A small motor sits in the open collar of its gearbox and needs something to keep it there. A repairer should be able to release it with bare fingers, many times over.

Datum: the output axle, x along the motor's axis.
- Collar: flat sides 8.7 mm either side of the motor's axis, ending at x 37.
- One lug on each flat side, at x 31.2 to 34.2, 5 mm wide and 1.3 mm high, with its square face toward the axle.
- Motor: 15 mm over its flats, back face at x 50.8, with a round boss 10 mm across and 2 mm long.
- Two solder tags stand 2 mm out of one of the motor's flats at x 48.8, with 10 mm between them.
- The next motor's boss faces this one, 10 mm away.

When the car hits a wall the motor pulls toward its tail with up to 10 N. Indoors, some grease. 12,000 a year.

A soft U round the motor's tail, hooked over both lugs, holds it without a screw. LDPE stretches over the lugs and does not tire from being opened. It is moulded along its arms, and two slides form the windows.

The strap is 1 mm thick. Each window is 4.5 x 5.4 mm, which gives the lug room behind and at the sides. The 2.8 mm of strap in front of it bears on the lug's square face. Beside the windows the arms widen to 12 mm, so four strips of 3.3 x 1 mm carry the pull: 10 / 13.2 = 0.8 MPa, little even for LDPE. Behind x 38.5 the arms narrow to 9.4 mm, so that one can lie between the solder tags with 0.3 mm to spare on each side.

Behind the motor the strap becomes a disc 14 mm across with a 10.2 mm hole. The boss centres it, and the strap cannot slide off sideways. At 1 mm thick it stays within the boss's length, so it takes no room from the next motor.

The arms splay by 2.2°, which lets the core draw out.

The model, in CadQuery:

```python
"""Motor strap. A soft U round the motor's tail, hooked over the lug of each case half."""

import math
import cadquery as cq

CASE_H = 22.8
CASE_BACK = 25.8
COLLAR_END = 37
COLLAR_WALL = 1.1
LUG_X = 31.2
LUG_L = 3
LUG_W = 5
STRAP_T, STRAP_W, STRAP_END_W, STRAP_START, STRAP_BEND = 1, 9.4, 14, 28.4, 2.4
STRAP_PAD_W, STRAP_PAD_END, STRAP_SPLAY = 12, 38.5, 2.2
CAN_FLATS = 15
CAN_L = 20.5
END_CAP_L = 4.5
TAIL_D = 10
MOTOR_L = CAN_L + END_CAP_L
COLLAR_Z = CAN_FLATS / 2 + 0.1 + COLLAR_WALL


def tan(degrees):
    return math.tan(math.radians(degrees))


def strap_side(grow):
    """What the strap goes round, seen from above: it lies on the collar's end and on the motor's tail."""
    tail = CASE_BACK + MOTOR_L + grow
    mouth, end = (COLLAR_Z + grow + (COLLAR_END - x) * tan(STRAP_SPLAY) for x in (STRAP_START, tail))
    points = [(STRAP_START, -mouth), (tail, -end), (tail, end), (STRAP_START, mouth)]
    return cq.Sketch().polygon(points + points[:1]).vertices(">X").fillet(STRAP_BEND + grow).reset()


tail = CASE_BACK + MOTOR_L
strap = (
    cq.Workplane("XZ")
    .placeSketch(strap_side(STRAP_T))
    .extrude(STRAP_PAD_W / 2, both=True)
    .cut(cq.Workplane("XZ").placeSketch(strap_side(0)).extrude(STRAP_PAD_W / 2, both=True))
)

edge = [(STRAP_START, STRAP_PAD_W / 2 - 0.02), (STRAP_PAD_END, STRAP_PAD_W / 2 - 0.15), (STRAP_PAD_END + 0.2, STRAP_W / 2 + 0.1), (tail + STRAP_T, STRAP_W / 2 - 0.05)]
strap = strap.intersect(
    cq.Workplane("XY")
    .polyline(edge + [(x, -y) for x, y in reversed(edge)])
    .close()
    .extrude(CASE_H, both=True)
)

end_plane = cq.Workplane("YZ", origin=(tail, 0, 0))
strap = (
    strap
    .union(end_plane.circle(STRAP_END_W / 2).extrude(STRAP_T))
    .cut(end_plane.circle(TAIL_D / 2 + 0.1).extrude(STRAP_T + 1, both=True))
    .cut(
        cq.Workplane("XY", origin=(LUG_X, 0, 0))
        .box(LUG_L + 1.5, LUG_W + 0.4, CASE_H, centered=(False, True, True))
    )
)

result = strap
```
